- Dry housing for a pool robot's motors, battery and board. Datum: its centre on the motor axis; X along the shafts, Z up, mm.
- Two motors, 35.8 × 50, shafts outward. Each hangs on an end cap: plate seat at X ±56, 40 mm spigot with 2 mm O-ring, four screws on a 33.5 radius at 60, 120, 240 and 300° from the vertical.
- Battery: 68 × 37 × 34. Board: 76 × 35, four screws.
- Lid on top, sealed with a 2 mm cord.
- Robot's shell: bosses face down at (±55, ±58, 31).
- Leads go down to a switch plate, 51.5 across, permanently joined at Z −76.5. On the way they pass a rubber lip of 52 bore at Z −38, which must seal.
- 2 m of chlorinated water: 20 kPa. 60,000 a year.

Seals need seats that stay true, so I choose PBT-GF30: stiff, and it takes up little water. One moulding holds everything, with a slide for each end of the motor barrel.

The barrel runs right across the floor, with battery and board on either side of it. It also splits the floor into spans of about 40 mm. At 3 mm thick and 20 kPa these see roughly 0.75 × 0.02 × (40 / 3)² = 2.7 MPa.

The lid's groove is 1.55 mm deep, which squeezes the 2 mm cord by 22%; eight screws surround it. Each barrel mouth opens at 20° to nearly 45 mm, wider than the O-ring on its spigot, so the ring isn't cut as it goes in.

A hollow post carries the leads down. It is about 53 mm across at the rubber lip, so the lip is stretched, and it ends in a thin tongue that centres the switch plate for welding. Ribs and end stops bed the battery, and four posts lift the board clear.

The part in build123d (millimetres):

```python
"""Pod body. Z = 0 lies 106 below the motor axis; X and Y are as in the brief."""

import functools
import math
from build123d import *

WALL = 3
DRAFT, LEAST_DRAFT = 1, 0.6
SMALL_PILOT = 2.3
SMALL_BOSS = 6
SCREW_HOLE = 3.9
JET_Z, BARREL_X, BARREL_BORE = 106, 56, 40.3
POD_X = 46
POD_Y = 64
POD_CORNER = 15
POD_Z = 96
POD_TOP_Z = 137
POD_FLANGE = 4
LID_SCREWS = [(sx * x, sy * y) for x, y in ((52.5, 41), (22, 70.5)) for sx in (-1, 1) for sy in (-1, 1)]
POD_SCREWS = [(x, y) for x in (-55, 55) for y in (-58, 58)]
GROOVE_WIDTH = 2.7
GROOVE_DEPTH = 1.55
RING_LEAD = 2.3
NECK_D, NECK_Z, POST_D, POST_Z, PLATE_D, PLATE_RIM_Z = 62, 72, 53, 24, 51.5, 29.5
BOARD_Y = -42
BOARD_Z = 112
BOARD_HOLES = [(-33.5, 13), (33.5, 13), (-29, -12.5), (29, -12.5)]
CELL_D, PACK_LENGTH, PACK_Y, PACK_Z = 18.4, 68, 41.5, 101.6  # three 18650 cells
EAR_R = 33.5
EAR_ANGLES = (60, 120, 240, 300)
EARS = [(EAR_R * math.cos(math.radians(a)), EAR_R * math.sin(math.radians(a))) for a in EAR_ANGLES]
HALF_TURN = (Location(), Rot(0, 0, 180))


def tan(degrees):
    return math.tan(math.radians(degrees))


def twice(*shapes):
    """The shapes, and the same turned half round about Z."""
    return [turn * shape for turn in HALF_TURN for shape in shapes]


def peg(d, z0, z1, at=(0, 0), draft=DRAFT):
    """A round boss or core pin: d across at z0, narrowing toward z1 (widening, if the draft is negative)."""
    height = abs(z1 - z0)
    plane = Plane((*at, z0), (1, 0, 0), (0, 0, z1 - z0))
    return Solid.make_cone(d / 2, d / 2 - height * tan(draft), height, plane) if draft else Solid.make_cylinder(d / 2, height, plane)


def pilot(d, z0, z1, at=(0, 0)):
    """The cored hole of a tapping screw, open at z0."""
    return peg(d + 0.1, z0, z1, at, LEAST_DRAFT)


def oblong(length, width, r, z, at=(0, 0)):
    wire = Wire.make_rect(length, width)
    return Pos(*at, z) * (wire.fillet_2d(r, wire.vertices()) if r > 0 else wire)


def pad(length, width, r, z0, z1, at=(0, 0), draft=DRAFT):
    """A rib, pad or pocket with corners of radius r: full size at z0, narrowing toward z1."""
    lean = abs(z1 - z0) * tan(draft)
    return Solid.make_loft([oblong(length, width, r, z0, at), oblong(length - 2 * lean, width - 2 * lean, r and r - lean, z1, at)], ruled=True)


def turned(points):
    """A polygon of (radius, height), revolved about Z."""
    return Solid.revolve(Plane.XZ * Face(Wire.make_polygon(points)), 360, Axis.Z)


def jet_frame(x):
    """Z runs out along the motor shaft from x."""
    return Pos(x, 0, JET_Z) * Rot(0, 90, 0)


def pod_box(grow, z0, z1, draft=DRAFT):
    """The pod's outline, measured from the middle of its seal."""
    return pad(2 * (POD_X + grow), 2 * (POD_Y + grow), POD_CORNER + grow, z0, z1, draft=draft)


def pod_flange(z0, z1):
    ears = [pad(12, 8, 3.5, z0, z1, (x - math.copysign(2, x), y)) if abs(x) > abs(y) else pad(8, 12, 3.5, z0, z1, (x, y - math.copysign(2, y))) for x, y in LID_SCREWS]
    return pod_box(4.5, z0, z1).fuse(*ears)


def barrel_mouth():
    """The bore for an end cap. Its mouth is wider than the O-ring, and leads it in at 20 degrees."""
    bore, seat = BARREL_BORE / 2, BARREL_BORE / 2 + GROOVE_DEPTH - 0.15
    return jet_frame(BARREL_X) * turned([(0, 0), (seat + RING_LEAD * tan(20), 0), (seat, -RING_LEAD), (seat, -RING_LEAD - GROOVE_WIDTH), (bore + 0.05, -RING_LEAD - GROOVE_WIDTH), (bore - 0.1, -15), (0, -15)])


@functools.cache
def make_pod_body():
    flange_z, floor_z = POD_TOP_Z - POD_FLANGE, POD_Z + WALL
    board_screws = [(x, y + BOARD_Y) for x, y in BOARD_HOLES]
    with BuildPart() as pod:
        add(pod_box(0, flange_z, POD_Z))
        fillet(pod.edges().group_by(Axis.Z)[0], 4)
        add(pod_flange(flange_z, POD_TOP_Z))
        add([pad(20, 10, 4.5, flange_z, POD_TOP_Z, (x - math.copysign(5, x), y)) for x, y in POD_SCREWS])
        add([peg(SMALL_BOSS + 0.2, flange_z, flange_z - 9.5, at) for at in LID_SCREWS])
        add(pod_box(-WALL, POD_TOP_Z, floor_z), mode=Mode.SUBTRACT)
        # Motor barrel with a collar and four screw bosses at each end
        add(jet_frame(-POD_X + 1) * peg(BARREL_BORE + 2 * WALL, 0, 2 * POD_X - 2, draft=0) & pad(200, 100, 0, 70, floor_z, draft=0))
        add(pad(2 * POD_X - 2, BARREL_BORE + 4.2, 0, JET_Z, floor_z - 1, draft=-DRAFT))
        collar = [peg(BARREL_BORE + 8.2, 0, POD_X - BARREL_X - 2, draft=-0.7)]
        collar += [peg(SMALL_BOSS + 0.4, 0, POD_X - BARREL_X - 2, at, -0.7) for at in EARS]
        collar += [Rot(0, 0, a) * pad(9, 2, 0, -1, POD_X - BARREL_X - 2, (27, 0), -0.7) for a in EAR_ANGLES]
        add(twice(*(jet_frame(BARREL_X) * part for part in collar)))
        # Post down through the rubber lip, with a tongue for the switch plate
        tongue = PLATE_D / 2 - 1.6
        add(turned([(0, POST_Z + WALL), (tongue - 0.05, POST_Z + WALL), (tongue, PLATE_RIM_Z), (PLATE_D / 2, PLATE_RIM_Z), (POST_D / 2, NECK_Z), (NECK_D / 2 - 0.5, NECK_Z), (NECK_D / 2, floor_z), (0, floor_z)]))
        add([peg(SMALL_BOSS, BOARD_Z, floor_z - 1, at, -DRAFT) for at in board_screws])
        # Bed and end stops for the battery
        add([pad(1.8, 36, 0, PACK_Z, floor_z - 1, (x, PACK_Y), -DRAFT) for x in (-24, 24)])
        add([pad(1.6, 14, 0, PACK_Z + 10, floor_z - 1, (s * (PACK_LENGTH / 2 + 1.8), PACK_Y - 4), -DRAFT) for s in (-1, 1)])
        add([pad(14, 2, 0, PACK_Z + 15, floor_z - 1, (s * 28, PACK_Y - CELL_D - 1.9), -DRAFT) for s in (-1, 1)])
        trough = jet_frame(-POD_X + WALL + 0.6) * peg(BARREL_BORE, 0, 2 * (POD_X - WALL - 0.6), draft=0) & pad(200, 100, 0, 70, JET_Z, draft=0)
        add(trough, mode=Mode.SUBTRACT)
        add(twice(barrel_mouth()), mode=Mode.SUBTRACT)
        add(turned([(0, POST_Z + WALL), (POST_D / 2 - 3.7, POST_Z + WALL), (POST_D / 2 - 3, NECK_Z + WALL), (NECK_D / 2 - 3.5, NECK_Z + WALL), (NECK_D / 2 - 2.9, JET_Z + 1), (0, JET_Z + 1)]), mode=Mode.SUBTRACT)
        # Seal groove and holes
        add(pod_box(GROOVE_WIDTH / 2, POD_TOP_Z, POD_TOP_Z - GROOVE_DEPTH) - pod_box(-GROOVE_WIDTH / 2, POD_TOP_Z, POD_TOP_Z - GROOVE_DEPTH, -DRAFT), mode=Mode.SUBTRACT)
        holes = [pilot(SMALL_PILOT, POD_TOP_Z, POD_TOP_Z - 11.5, at) for at in LID_SCREWS] + [peg(SCREW_HOLE, POD_TOP_Z, flange_z, at, 0) for at in POD_SCREWS]
        holes += [pilot(SMALL_PILOT, BOARD_Z, floor_z, at) for at in board_screws] + twice(*(jet_frame(BARREL_X) * pilot(SMALL_PILOT, 0, -10, at) for at in EARS))
        add(holes, mode=Mode.SUBTRACT)
    return pod.part


result = make_pod_body()
```
